Rigid electrical link out of a potted magnet unit, onto which a circuit board is plugged from above. Heights count up from the top of the terminal board on which it stands.
- Terminal board: 1 mm thick; up to 1 mm may stick out below.
- Steel plate from 1.9 to 11.9 mm, with a round-ended slot of 11.8 x 6 mm. No pin may touch it, and the slot has to hold the link in position.
- Resin fills the slot up to 8.9 mm.
- Upper board: underside at 24.4 mm, with a socket strip 4.5 mm deep below it, 2 mm pitch, whose contacts take 3.2 mm of pin.
- Circuits: a coil at 3.9 A for 0.3 s, and two sensors with two leads each. Pins at this pitch carry 2 A.
- 400 needed a year.

The coil's 3.9 A needs more than one 2 A pin. Three pins each way carry 1.3 A apiece, and with two for each sensor that makes ten, in two rows of five. A board-stacking header with brass pins is bought to these heights, since it is a stock type of part.

- The pins are 0.5 mm square and 25.1 mm long. They run from 2 mm below the board's top, which is 1 mm through it, to 23.1 mm, which puts 3.2 mm into the socket.
- One spacer, 10 x 4 x 2 mm, stands on the terminal board and sets the height.
- A second one sits near the top of the steel plate, from 9.4 to 11.4 mm. Its corners fit the slot's round ends with about 0.1 mm of play, so it keeps the pins off the steel and in line with the socket. It lies above the resin.

CAD program (CadQuery, mm):

```python
"""Coil header. Potted into the back plate, it is the magnet unit's only way out; the power board plugs onto it."""

import cadquery as cq

LEAD_IN = 0.3
HOUSING_Z = 60
SEAT_Z = 45.5
PLATE_T = 10
POLE_COLLAR_H = 2
SEGMENT_Z = 6
SEGMENT_H = 7.5
RIB_H = SEGMENT_H + 0.1
COIL_H = 22.5
LOWER_FLANGE = 1.5
UPPER_FLANGE = 3
SENSOR_T = 1
TAIL_L = 1
LEDGE_Z = 8
STRIP = dict(pitch=2, post=0.5, hole=0.8, spacer=2, high=4.5, entry=3.2, gap=0.5)  # pin header and socket strip, 2 A a pole
COIL_PORT = dict(STRIP, pins=(2, 5), at=(0, -18), turn=90)
PLATE_TOP = SEAT_Z + PLATE_T
POLE_COLLAR_Z = SEGMENT_Z + RIB_H
BOBBIN_Z = POLE_COLLAR_Z + POLE_COLLAR_H
COIL_TOP = BOBBIN_Z + LOWER_FLANGE + COIL_H
SENSOR_Z = COIL_TOP + UPPER_FLANGE
SENSOR_TOP = SENSOR_Z + SENSOR_T
POWER_BOARD_Z = HOUSING_Z + LEDGE_Z
UPWARD = (True, True, False)

port = COIL_PORT
tail = SENSOR_T + TAIL_L
upper_spacer = PLATE_TOP - COIL_PORT["gap"] - SENSOR_TOP
socket_board = POWER_BOARD_Z - SENSOR_TOP

wide, deep = (count * port["pitch"] for count in port["pins"])
lower = cq.Workplane("XY").box(wide, deep, port["spacer"], centered=UPWARD)
upper = (
    cq.Workplane("XY", origin=(0, 0, upper_spacer - port["spacer"]))
    .box(wide, deep, port["spacer"], centered=UPWARD)
    .faces(">Z")
    .edges()
    .chamfer(LEAD_IN)
)
posts = (
    cq.Workplane("XY", origin=(0, 0, -tail))
    .rarray(port["pitch"], port["pitch"], *port["pins"])
    .rect(port["post"], port["post"])
    .extrude(tail + socket_board - port["high"] + port["entry"])
)
header = posts.union(lower).union(upper)

result = header
```
